Carries a patrol robot's mast inside the top of its equipment box.
- Datum: the mast's axis, and the underside of the 2 mm lid.
- Box walls, 3 mm thick, have inner faces at ±197 mm. Each has two 4.5 mm holes, 60 mm to either side of the axis and 18 mm down.
- The mast's foot stands on the lid, with six M6 screws on a 120 mm circle, the first on the line across the box. They are driven from above.
- The foot is open inside 96 mm. A rotary union with a hexagon of 24 mm across flats hangs on the axis there. It must not turn, but has to find its own centre.
- Eight 4 mm cables pass beside it.
- A push of 150 N acts 343 mm above the datum, from any side. 30 a year.

The push makes 51 N m at the foot, too much for a 2 mm lid. I fold a pan from 3 mm 5052 that spans the walls: 164 mm wide, with lips 32 mm deep along both edges.

A sideways push bends it with half the moment, 26 N m, which gives under 20 MPa across the cable holes. A push from the front goes through the end tabs: four screws at ±60 mm take about 214 N each. The tabs are nearly as wide as the web, so the load runs straight into the walls.

Nobody can hold nuts in there, so M6 and M4 clinch nuts are pressed in.

The middle has a hexagonal opening, 25 mm across flats. It stops the union from turning and leaves it 0.5 mm on each side to centre itself. Two 24 mm holes at ±32 mm take slit grommets with four cables each.

The part in build123d (millimetres):

```python
"""Mast bridge."""

from collections import namedtuple
from math import cos, radians, sin, tan
from build123d import *

CLINCH_HOLE = {3: 4.2, 4: 5.4, 5: 6.4, 6: 8.7}
SHELL_T = 2
BOX_Z = 453
BOX_TOP = 646
BOX_HALF_W = 200
BOX_H = BOX_TOP - BOX_Z
CHASSIS_T = 3
BRIDGE_LIP, BRIDGE_TAB, BRIDGE_SCREW_Z, BRIDGE_SCREW_EDGE = 26, 24, 173, 22
MAST_BRIDGE_HALF = 82
SCANNER_BRIDGE_HALF = 56
BRIDGE_WAY = 24
BRIDGE_WAY_X = 32
MAST_CIRCLE = 120
UNION_FLATS = 24
UP = (0, 0, 1)
DOWN = (0, 0, -1)
LEFT = (1, 0, 0)
RIGHT = (-1, 0, 0)
BACK = (0, 1, 0)
HERE = Location()
HANGING = (Align.CENTER, Align.CENTER, Align.MAX)


def both(size, about=0):
    return (about - size, about + size)


def frame(origin, x_dir, z_dir):
    return Plane(origin, x_dir=x_dir, z_dir=z_dir).location


def spots(way, xs, ys, zs):
    """A grid of places whose z axes point along way."""
    xs, ys, zs = (v if isinstance(v, (tuple, list)) else [v] for v in (xs, ys, zs))
    return [frame((x, y, z), BACK if way[0] else LEFT, way) for z in zs for y in ys for x in xs]


def ring(way, z, circle, count, start=0):
    return [Rot(0, 0, start + 360 * k / count) * spots(way, circle / 2, 0, z)[0] for k in range(count)]


def within(frames, places):
    frames, places = ([v] if isinstance(v, Location) else v for v in (frames, places))
    return [f * p for f in frames for p in places]


def outline(plane, points):
    """A polygon; a third number is the radius of that corner."""
    with BuildSketch(plane) as sketch:
        Polygon(*[p[:2] for p in points], align=None)
        for x, y, radius in (p for p in points if len(p) > 2):
            fillet(sketch.vertices().sort_by_distance((x, y, 0))[0], radius)
    return sketch.sketch


def rectangle(xs, ys, radius=0):
    corners = [(xs[0], ys[0]), (xs[1], ys[0]), (xs[1], ys[1]), (xs[0], ys[1])]
    return [(*p, radius) for p in corners] if radius else corners


def mirrored(half):
    """An outline from its +x half."""
    return [*half, *[(-p[0], *p[1:]) for p in reversed(half)]]


def drill(places, d, depth):
    with Locations(*places):
        Cylinder(d / 2, depth, align=HANGING, mode=Mode.SUBTRACT)


def pocket(place, points, depth):
    plane = Plane(place)
    extrude(outline(plane, points), depth, dir=-plane.z_dir, mode=Mode.SUBTRACT)


class Leaf(namedtuple("Leaf", "place t r angle", defaults=[0])):
    """A flat of a folded sheet, from z = 0 to t of its place. A folded leaf's y runs away from the bend at its root."""

    def fold(self, middle, way, angle, r=None):
        r = r or self.r
        axis = Pos(0, 0, self.t + r if angle > 0 else -r)
        return Leaf(self.place * Pos(*middle) * Rot(0, 0, way - 90) * axis * Rot(angle, 0, 0) * axis.inverse(), self.t, r, angle)

    def setback(self, angle, r=None):
        return ((r or self.r) + self.t) * tan(radians(abs(angle) / 2))

    def top(self, xs, ys):
        return within(self.place, spots(UP, xs, ys, self.t))

    def under(self, xs, ys):
        return within(self.place, spots(DOWN, xs, ys, 0))


def plate(leaf, points):
    """A leaf of that outline, and the bend along its root."""
    plane = Plane(leaf.place)
    extrude(outline(plane, points), leaf.t, dir=plane.z_dir)
    if leaf.angle:
        root = [p[0] for p in points if p[1] == 0]
        edge = Plane(plane.origin, x_dir=plane.x_dir, z_dir=-plane.y_dir)
        centre, way = (leaf.t + leaf.r, -1) if leaf.angle > 0 else (-leaf.r, 1)
        revolve(outline(edge, rectangle((min(root), max(root)), (0, leaf.t))), Axis(plane.from_local_coords((0, 0, centre)), plane.x_dir * way), abs(leaf.angle))


def flange(leaf, half, length, radius=3):
    plate(leaf, mirrored([(half, 0), (half, length, radius)]))


def hexagon(flats):
    return [(flats / 2 / cos(radians(30)) * cos(radians(a)), flats / 2 / cos(radians(30)) * sin(radians(a))) for a in range(0, 360, 60)]


BRIDGE_HOLES = {half: [p for way in (LEFT, RIGHT) for p in spots(way, way[0] * (BOX_HALF_W - CHASSIS_T), both(half - BRIDGE_SCREW_EDGE), BRIDGE_SCREW_Z - BOX_H + SHELL_T)]
                for half in (MAST_BRIDGE_HALF, SCANNER_BRIDGE_HALF)}
MAST_HOLES = ring(UP, 0, MAST_CIRCLE, 6)
BRIDGE_WAYS = spots(UP, both(BRIDGE_WAY_X), 0, 0)


def bridge(half):
    """A pan: its end tabs are as wide as the web, and take the lips' load straight into the walls."""
    web = Leaf(Pos(0, 0, -CHASSIS_T), CHASSIS_T, 3)
    length, width = BOX_HALF_W - CHASSIS_T - web.setback(90), half - web.setback(90)
    plate(web, rectangle(both(length), both(width)))
    for way in (1, -1):
        flange(web.fold((way * length, 0), 90 - 90 * way, -90), width - 3, BRIDGE_TAB)
        flange(web.fold((0, way * width), 90 * way, -90), length - 3, BRIDGE_LIP)
    drill(BRIDGE_HOLES[half], CLINCH_HOLE[4], CHASSIS_T)


with BuildPart() as part:
    bridge(MAST_BRIDGE_HALF)
    pocket(HERE, hexagon(UNION_FLATS + 1), CHASSIS_T)  # keeps the rotary union from turning, and lets it float
    drill(BRIDGE_WAYS, BRIDGE_WAY, CHASSIS_T)
    drill(MAST_HOLES, CLINCH_HOLE[6], CHASSIS_T)

result = part.part
```
